The mains switch of our instrument sits far back in a steel case; the user presses at the front. This part joins the two. Measure x back from the front face, y from the button's middle and z up from the unit's underside.

- Front: an opening 20.6 x 8.6 mm in a 2.5 mm wall, centred at z = 8.
- Guides: two ribs at x = 100 and 285 with slots 6.8 mm wide at the mouth, open at the top, floor at z = 3.8.
- Case: underside at z = 15, with a 10 x 10 mm hole from x = 309 to 319.
- Switch: a 3.3 mm round stem on the axis z = 24, its front end at x = 309. It needs 5 N over 3 mm and latches.
- A leak pan stands 5 mm to the right of the middle, from x = 10 to 73.

The button must still be easy to find when latched in. Five units a stack, 7,500 pieces a year, indoors.

Finger and switch lie over 300 mm apart and 16 mm apart in height. One injection moulding in flame-retardant PC-ABS bridges both, and keeps the hand insulated from the mains switch.

The cap is 20 x 8 mm, which leaves 0.3 mm all round. It stands 5 mm proud, so 2 mm still shows at the end of the stroke. Inside it is hollowed to 2 mm walls. The rod, 6 mm wide and 3.5 mm high, slides in the guides 0.2 mm above their floors and passes 2 mm beside the leak pan.

At the rear a post 3.5 mm thick rises through the case's hole to z = 28. Its 3.21 mm hole grips the 3.3 mm stem. The switch bends post and rod with 5 N x 18 mm = 90 N mm, about 7 N/mm² in the rod, the weaker of the two.

Cap, rod and post all stand on one flat underside at z = 4, so the mould parts there. Only the stem hole and the mark in the cap's face need slides.

CAD program (build123d, mm):

```python
"""Power button. Cap, rod and the finger that sits on the switch's stem."""

from build123d import *

DRAFT = 1
DEEP_DRAFT = 0.6
BUTTON = (136, 8)
BUTTON_SIZE = (20, 8)
STEM_SEAT = 3.21
SWITCH_AT = (320, BUTTON[0], 24)
ADD, CUT = Mode.ADD, Mode.SUBTRACT


def at_x(x):
    return Plane.YZ.offset(x)


def at_z(z):
    return Plane.XY.offset(z)


def about(middle, size):
    return middle - size / 2, middle + size / 2


def drawn(sketch, plane, depth, taper=0, mode=ADD, cove=0):
    """Extrudes a sketch; its walls lean inward by taper, and cove rounds all corners beyond the sketch."""
    way = plane.z_dir * sum(plane.z_dir) * (1 if depth > 0 else -1)
    solids = extrude(sketch.sketch, abs(depth), dir=way, clean=False, mode=Mode.PRIVATE).solids()
    if taper:
        solids = [solid.draft(solid.faces().sort_by(Axis(plane.origin, way))[1:-1], Plane(origin=plane.origin, z_dir=way), taper) for solid in solids]
    if cove:
        solids = [solid.fillet(cove, solid.edges() - solid.edges().group_by(Axis(plane.origin, way))[0]) for solid in solids]
    return add(solids, mode=mode)


def pad(plane, u, v, depth, r=0, taper=0, mode=ADD, at=((0, 0),), cove=0):
    with BuildSketch(plane) as sketch:
        with Locations(*[(a + sum(u) / 2, b + sum(v) / 2) for a, b in at]):
            size = abs(u[1] - u[0]), abs(v[1] - v[0])
            RectangleRounded(*size, r) if r else Rectangle(*size)
    drawn(sketch, plane, depth, taper, mode, cove)


def pocket(*sizes, **more):
    pad(*sizes, mode=CUT, **more)


def boss(plane, d, depth, at=((0, 0),), taper=0, mode=ADD):
    with BuildSketch(plane) as sketch:
        with Locations(*at):
            Circle(d / 2)
    drawn(sketch, plane, depth, taper, mode)


def holes(*sizes, **more):
    boss(*sizes, mode=CUT, **more)


low, finger = BUTTON[1] - BUTTON_SIZE[1] / 2, SWITCH_AT[0] - 11
with BuildPart() as button:
    pad(at_z(low), (-5, 5), about(0, BUTTON_SIZE[0]), BUTTON_SIZE[1], 1, DEEP_DRAFT)
    pocket(at_z(low), (-3, 3), about(0, BUTTON_SIZE[0] - 4), BUTTON_SIZE[1] - 2, taper=DRAFT)
    pocket(at_x(-5), about(0, 6), about(BUTTON[1], 2), 0.7)
    pad(at_z(low), (4, finger + 2), about(0, 6), 3.5, taper=DRAFT)
    pad(at_z(low), (finger, finger + 3.5), about(0, 8), SWITCH_AT[2] + 4 - low, taper=DEEP_DRAFT)
    holes(at_x(finger), STEM_SEAT, 4, [(0, SWITCH_AT[2])])

result = button.part
```
